Coolant enters and leaves a flat aluminium cooling plate through two of these ports, so 10,000 are needed a year. On the outside each takes a female G1/4 fitting that seals with a flat washer on the port's end face and wants at least 8 mm of full thread; on the inside it sits in a socket in the plate's edge, 11 mm in diameter and 9 mm deep with a 0.3 mm chamfer at the mouth and a 6.8 mm passage in its floor, and nothing may reach more than 7 mm from the axis. The plate is vacuum brazed at about 590 °C with the port in place, and in service the fitting brings up to 12 Nm of torque, or 200 N sideways at 50 mm from the plate's edge.

The sideways pull bends the stub hardest at the socket's mouth. A spigot of 10.9 mm with a 6.8 mm bore sees 10,000 / 108 = 93 MPa there, and 6061 keeps about 170 MPa after brazing and ageing. The stub is turned from bar.

The spigot has 0.1 mm of play for filler to flow into. Its last 1.5 mm is 11.04 mm across, a light press fit that centres the stub and holds it in the furnace. A groove behind that tip, 8.8 mm in diameter and 1.2 mm wide, takes a ring of 1 mm filler wire. The filler runs from there towards the mouth, so the braze carries the load before it reaches the thin groove.

Outside, a 3 mm neck of 11.4 mm lets the threading tool run out. The 14.5 mm length leaves 9.6 mm of full thread, and the faced end gives the washer a ring 2.2 mm wide.

The part in CadQuery (millimetres):

```python
"""Port stub."""

import cadquery as cq

THREAD_D = 13.157
BORE_D = 6.8
STUB_LENGTH, STUB_CHAMFER = 14.5, 1
NECK_D, NECK_LENGTH = 11.4, 3
SOCKET_D, SOCKET_DEPTH, LEAD_CHAMFER, BRAZE_PLAY = 11, 9, 0.3, 0.1
PILOT_LENGTH, PILOT_PRESS = 1.5, 0.04  # the spigot's tip is pressed home, and centres and holds the stub in the furnace
RING_GROOVE_D, RING_GROOVE_WIDTH = 8.8, 1.2  # takes a ring of 1 mm filler wire, which feeds the gap out to the mouth
SPIGOT_D, PILOT_D = SOCKET_D - BRAZE_PLAY, SOCKET_D + PILOT_PRESS

bore, pilot, spigot, neck, crest = BORE_D / 2, PILOT_D / 2, SPIGOT_D / 2, NECK_D / 2, THREAD_D / 2
groove, groove_z = RING_GROOVE_D / 2, PILOT_LENGTH - SOCKET_DEPTH
stub = (
    cq.Workplane("XZ")
    .polyline([
        (bore, -SOCKET_DEPTH), (pilot - LEAD_CHAMFER, -SOCKET_DEPTH), (pilot, LEAD_CHAMFER - SOCKET_DEPTH), (pilot, groove_z),
        (groove, groove_z), (groove, groove_z + RING_GROOVE_WIDTH), (spigot, groove_z + RING_GROOVE_WIDTH),
        (spigot, 0), (neck, neck - spigot), (neck, NECK_LENGTH), (crest, NECK_LENGTH + crest - neck),
        (crest, STUB_LENGTH - STUB_CHAMFER), (crest - STUB_CHAMFER, STUB_LENGTH), (bore, STUB_LENGTH),
    ])
    .close()
    .revolve(360, (0, 0, 0), (0, 1, 0))
)

result = stub
```
